This link turns with a servo's horn at the elbow of a student brace and carries a force-measuring bar; 300 a year, indoors. From the elbow axis in its outer face (x to the hand, y front, z outward), the horn is 28 mm across, seated at z −3 on four screws at 10 mm radius, with its centre screw driven from the arm's side; the 12.7 mm square bar starts at x 61, flush with z 0, has M5 cross threads at x 66 and 81, and may be covered for 25 mm. Skin lies at z −17, the servo's case at z 6 and its front ear at z 12.8; a fixed tooth (face at x −4, y 18, turned −12° about z; underside at z 0.4; back at 52° from x) and a fixed rear face (x −8, y −14, from z 6 up), both leaning 20°, must stop it at 0° against 98 N at x 156, z −54, and at 135°.

A 36 mm hub has a 28.5 mm recess, 3 mm deep, for the horn. An 8 mm hole lets the centre screw through. The link's own shank is 22.7 x 12.7 mm and ends in a fork 25 mm long; at the first M5 hole 98 × 90 mm = 8.8 N m on 505 mm³ gives 17 MPa.

At straight, an undercut hook 5.6 mm high meets the tooth and a lug 12.4 mm high meets the rear face; both heights pass 0.4 mm under the servo. Together they take 15.3 N m as a couple. The hook stands on a lobe reaching 25 mm from the axis, and a rib along the rim joins it to the lug. The lug's other end stops the link at 135°.

PETG is printed on the inner face, recess up, which puts bending along the layers but loads the stops' roots across them. Those corners need a proof load.

CAD program (CadQuery, mm):

```python
"""Forearm link. Origin on the elbow axis, in the outer face."""

import math
import cadquery as cq

MOST_BEND = 135  # from the stop at the straight arm to the other stop
PLAY = 0.2  # push fit, across the joint
RELIEF = 0.4  # keeps a face clear where screws or another face do the locating
LEAD_IN = 0.5
EDGE = 0.4  # chamfer on the long edges that face the arm
CLEAR = {4: 4.5, 5: 5.5}  # clearance holes for M4 and M5
HORN_SCREWS_R = 10
HORN_SCREWS = 4
HORN_PILOT = 1.7  # for tapping screws 2.2
CELL_W = 12.7
CELL_AT = 61  # elbow axis to its near end
CELL_HOLES = (5, 20)  # from each end; M5 toward the elbow, M4 toward the wrist
FORK_WALL = 5
LINK_W, LINK_T = CELL_W + 2 * FORK_WALL, CELL_W
FORK_L = 25  # the fork takes the 12.7 bar of a standard load cell
HUB_D, RECESS_D, HUB_BLEND = 36, 28.5, 6
RECESS = 3  # its depth
HUB_HOLE = 8  # lets the horn's centre screw through
STOP_LEAN = 20  # both pairs lie square to the line from hub to wrist, so the hook is undercut and holds the hub level
RIB_H, LUG_H = 5.6, 12.4  # the hook and the lug's heel pass under the servo's case and the fixed rear face, the lug under the servo's front ear
SOLE_Z = RIB_H + RELIEF  # lower edge of the fixed rear face
HOOK_X, HOOK_TURN = -4, 12  # its face at the rim, turned so that it takes the push itself too
HOOK_BEVEL = 1.6  # takes its top edge back, so that the tooth bears on it below z 4, nearer the hook's root
LOBE_R, LOBE_OFF, LOBE_AT = 12, 13, 115  # it stands on a lobe of the hub: radius, distance from the axis and angle from the bar
LUG_X, LUG_HEEL = -8, 140  # its face at the height SOLE_Z, and the angle from the bar at which its heel runs out of the hook
TOOTH_BACK = 52  # its angle from the straight forearm
HOOK_FACE = cq.Plane.XY(origin=(HOOK_X, HUB_D / 2, 0)).rotated((0, 0, -HOOK_TURN)).rotated((0, 90 + STOP_LEAN, 0))
BEVEL_FACE = (
    cq.Workplane(HOOK_FACE)
    .transformed(offset=((HOOK_BEVEL - RIB_H) / math.cos(math.radians(STOP_LEAN)), 0, 0), rotate=(0, -45, 0))
    .plane
)
LUG_FACE = cq.Plane.XY(origin=(LUG_X, 0, SOLE_Z)).rotated((0, 90 + STOP_LEAN, 0))


def polar(radius, angle):
    """A point at that radius from the elbow axis, at an angle from +y toward +x."""
    return (radius * math.sin(math.radians(angle)), radius * math.cos(math.radians(angle)))


def fork_slot(width, length):
    """The gap of a fork whose mouth lies at x = 0 and opens toward +x, with a lead-in."""
    half = width / 2
    side = [(0, half + LEAD_IN), (-LEAD_IN, half), (-length, half)]
    return side + [(x, -y) for x, y in side[::-1]]


def in_front_of(plane):
    """A block on the side of the plane to which its normal points."""
    return cq.Workplane(plane).rect(4 * HUB_D, 4 * HUB_D).extrude(4 * HUB_D)


def rib_arc(start, end, outside, top):
    """A rib on the hub's rim between two angles from the bar, before the recess is cut; it leads the horn in."""
    inside = RECESS_D / 2 - EDGE
    ring = (
        cq.Workplane("XZ")
        .polyline([(inside, top - 2 * EDGE), (inside + 2 * EDGE, top), (outside, top), (outside, -RECESS), (inside, -RECESS)])
        .close()
        .revolve(360, (0, 0, 0), (0, 1, 0))
    )
    sector = (
        cq.Workplane("XY")
        .polyline([(0, 0)] + [polar(HUB_D, 90 - angle) for angle in (start, (start + end) / 2, end)])
        .close()
        .extrude(HUB_D, both=True)
    )
    return ring.intersect(sector)


def hub_lobe(top):
    """Widens the hub under the hook and in front of it, over the link's whole thickness."""
    return (
        cq.Workplane("XY", origin=(0, 0, -LINK_T))
        .pushPoints([polar(LOBE_OFF, 90 - LOBE_AT)])
        .circle(LOBE_R)
        .extrude(LINK_T + top)
        .faces("<Z")
        .edges()
        .chamfer(EDGE)
    )


def stop_hook():
    return (
        rib_arc(TOOTH_BACK, 180, HUB_D, RIB_H)
        .intersect(hub_lobe(LUG_H))
        .cut(in_front_of(HOOK_FACE))
        .cut(in_front_of(BEVEL_FACE))
    )


def stop_lug():
    """Stands on a heel, which runs along the rim into the hook and spreads the load of both."""
    end = 360 + TOOTH_BACK - MOST_BEND
    return (
        rib_arc(LUG_HEEL, end, HUB_D / 2, LUG_H)
        .intersect(in_front_of(LUG_FACE))
        .union(rib_arc(LUG_HEEL, end, HUB_D / 2, RIB_H))
    )


link = (
    cq.Workplane("XY", origin=(0, 0, -LINK_T))
    .circle(HUB_D / 2)
    .extrude(LINK_T)
    .union(
        cq.Workplane("XY", origin=(0, 0, -LINK_T))
        .box(CELL_AT + FORK_L, LINK_W, LINK_T, centered=(False, True, False))
    )
    .edges("|Z and (not >X)")
    .fillet(HUB_BLEND)
    .faces("<Z")
    .edges()
    .chamfer(EDGE)
)
link = link.cut(
    cq.Workplane("XY", origin=(CELL_AT + FORK_L, 0, 0))
    .polyline(fork_slot(CELL_W + PLAY, FORK_L + RELIEF))
    .close()
    .extrude(-LINK_T)
)
link = link.union(hub_lobe(0))
# the recess's lead-in
link = link.cut(
    cq.Workplane(
        obj=cq.Solid.makeCone(RECESS_D / 2 - LEAD_IN, RECESS_D / 2 + LEAD_IN, 2 * LEAD_IN, cq.Vector(0, 0, -2 * LEAD_IN))
    )
)
link = link.union(stop_hook()).union(stop_lug())
link = (
    link.copyWorkplane(cq.Workplane("XY", origin=(0, 0, LUG_H)))
    .hole(RECESS_D, LUG_H + RECESS)
    .copyWorkplane(cq.Workplane("XY"))
    .hole(HUB_HOLE)
    .copyWorkplane(cq.Workplane("XY"))
    .polarArray(HORN_SCREWS_R, 0, 360, HORN_SCREWS)
    .hole(HORN_PILOT)
)
link = link.cut(
    cq.Workplane("XZ")
    .pushPoints([(CELL_AT + x, -LINK_T / 2) for x in CELL_HOLES])
    .circle(CLEAR[5] / 2)
    .extrude(LINK_W, both=True)
)

result = link
```
